Lift for a 48 g toy quadcopter comes from four propellers; this is the one that turns anticlockwise, seen from above.

- Lift: 12 g in hover and about 18 g at 25,000 rpm, from a motor that gives 0.8 mN m.
- Shaft: 0.8 mm across, plain, standing 5.8 mm above the motor's face. The propeller goes on by hand and must come off for replacement.
- Motor housing: 9.5 mm across, its top 1.2 mm above the motor's face, with a 4.6 mm opening round the shaft.
- Seen from above, the nearest part of the body is 27.9 mm from the axis; the next rotor's axis is 56.6 mm away.
- For packing, the propeller is turned by hand and must then stay within 12 mm of its axis to either side.
- It will strike walls and furniture.
- 400,000 a year.

Hover power falls as the disc grows, so I go near the limit: a radius of 24.2 mm leaves 3.7 mm to the body and 8.2 mm to an equal neighbour. Packing decides on two blades. Turned lengthwise they reach about 4 mm to each side, while a third blade would stick out by 21 mm.

The blade angle falls from 24° at 8 mm radius to 15° at 20 mm, because the outer part moves faster. The chord is 7.9 mm at its widest. The section is cambered and 0.7 mm thick over most of the span, with 0.25 mm edges. That is thin for moulding, so I choose PA6, which flows into it and is tough in a knock.

The hub is 4.0 mm across and grips the shaft over about 4.1 mm. Its bore is 0.78 mm at most and may be 0.06 mm smaller, so it is always a press fit without glue. The blades pass about 2 mm above the motor housing.

The part in CadQuery (millimetres):

```python
"""Propeller CCW."""

import math
import cadquery as cq

DRAFT = 1.0
LEAD_IN = 0.3
GAP = 0.1  # how far below BLADE_Z the hub's two halves meet
SHAFT_D = 0.8
SHAFT_L = 5.8
SHAFT_PRESS = 0.02
HUB_D, HUB_Z, HUB_TOP = 4.0, 1.3, 8.2
BLADE_Z, BLADE_DROOP = 4.9, 1
PROP_R = 24.2
BLADE = [(1.0, 1.3, 1.3, 31, 1.7), (2.5, 1.8, 2.1, 30, 1.2), (4.5, 2.3, 2.9, 27, 0.85), (8, 3.0, 3.7, 24, 0.75), (13, 3.4, 4.1, 19, 0.7), (17, 3.2, 3.8, 16.5, 0.7), (20, 2.7, 3.0, 15, 0.65),
         (22, 2.1, 2.2, 14, 0.65), (23.3, 1.4, 1.45, 13, 0.55), (23.95, 0.75, 0.75, 13, 0.45), (PROP_R, 0.3, 0.3, 13, 0.35)]  # radius, lead, trail, angle, thickness
BLADE_EDGE, BLADE_CAMBER = 0.25, 0.04  # thickness of both edges; camber as a share of the chord
AEROFOIL = [(0, 0), (0.08, 0.7), (0.3, 1), (0.6, 0.95), (0.85, 0.65), (1, 0)]  # from the leading edge: share of the chord, share of the thickness; full toward the tail, so that it fills


def tan(degrees):
    return math.tan(math.radians(degrees))


def blade_line(row, side):
    """A curve across the blade at one row, from the leading edge: its back (side 1), its camber line (0) or its underside (-1)."""
    r, lead, trail, angle, thick = row
    chord, points = lead + trail, []
    for run, share in AEROFOIL:
        y = lead - run * chord
        camber = BLADE_Z - r * tan(BLADE_DROOP) + y * tan(angle) + 4 * BLADE_CAMBER * chord * run * (1 - run)
        points.append((r, y, camber + side * (BLADE_EDGE + share * (thick - BLADE_EDGE)) / 2))
    return cq.Edge.makeSpline([cq.Vector(*p) for p in points], parameters=[run for run, _ in AEROFOIL])


def blade_section(row):
    back, under = blade_line(row, 1), blade_line(row, -1)
    return cq.Wire.assembleEdges([
        back,
        cq.Edge.makeLine(back.endPoint(), under.endPoint()),
        under,
        cq.Edge.makeLine(under.startPoint(), back.startPoint()),
    ])


def make_propeller_ccw():
    """Turns anticlockwise, seen from above. Origin on the motor's face."""
    wing = cq.Workplane(obj=cq.Solid.makeLoft([blade_section(row) for row in BLADE]))

    middle = BLADE_Z - GAP
    hub = (
        cq.Workplane("YZ")
        .polyline([
            (0, HUB_Z),
            (HUB_D / 2 - (middle - HUB_Z) * tan(DRAFT), HUB_Z),
            (HUB_D / 2, middle),
            (HUB_D / 2 - (HUB_TOP - middle) * tan(DRAFT), HUB_TOP),
            (0, HUB_TOP),
        ])
        .close()
        .revolve(360, (0, 0), (0, 1))
        .faces(">Z").edges().fillet(1.6)
    )

    bore_r = (SHAFT_D - SHAFT_PRESS) / 2
    mouth_r = SHAFT_D / 2 + LEAD_IN
    bore = (
        cq.Workplane("XZ")
        .polyline([
            (0, HUB_Z),
            (mouth_r, HUB_Z),
            (bore_r, HUB_Z + mouth_r - bore_r),
            (bore_r, SHAFT_L),
            (0, SHAFT_L),
        ])
        .close()
        .revolve(360, (0, 0), (0, 1))
    )

    return hub.union(wing).union(wing.rotate((0, 0, 0), (0, 0, 1), 180)).cut(bore)


result = make_propeller_ccw()
```
